One eye of a kiosk robot hides a small camera and shows an amber dot; a dark cover closes the eye round both. The eye ring has a bore of 46 mm and, 2 mm below its front, a ledge that is open inside 40 mm diameter. The camera's tip is 1.6 mm across, looks upward at 20° through the eye's centre, ends 0.5 mm under the front and sees 90° across by 59° in height; being fixed to another piece, it may sit up to 0.5 mm off centre. The dot is a light pipe with a 3 mm shaft and a wider collar, 17.5 mm above the centre. Indoors, wiped by hand, 1,200 a year.

The cover has to follow the lens, not the ring, so it is a loose disc that is glued in last. I make it 45 mm across in the 46 mm bore, which lets it shift by the 0.5 mm that the camera may be off. Even then it rests on at least 2 mm of ledge.

Black cast acrylic, 2 mm thick, comes flush with the ring's front and hides what is behind.

The lens hole is 3 mm. The steepest ray leaves 49.5° above level, and over the last 0.5 mm to the front it rises about 0.6 mm. The hole's edge is about 1.3 mm above the tip's middle, so a pinhole at the tip's middle isn't clipped, yet from a step away the hole is hardly seen.

The dot's hole is 3.2 mm, for the 3 mm shaft, and the collar stops on the front. Its far edge is 19.1 mm from the centre, 0.9 mm inside the ledge. A laser cuts disc and holes together.

CAD program (build123d, mm):

```python
"""Pinhole window."""

from build123d import *

ACRYLIC_T = 2
EYE_ID = 46
WINDOW_PLAY = 0.5  # each eye window is glued in last, centred on its lens
PINHOLE_D = 3
DOT_D = 3.2
DOT_R = 17.5
UP = (Align.CENTER, Align.CENTER, Align.MIN)


def drill(places, d, depth=None):
    """Holes in the piece under construction."""
    with Locations(*places):
        Hole(d / 2, depth)


hole = PINHOLE_D

with BuildPart() as window:
    Cylinder(EYE_ID / 2 - WINDOW_PLAY, ACRYLIC_T, align=UP)
    drill([(0, 0)], hole)
    drill([(0, DOT_R)], DOT_D)

result = window.part
```
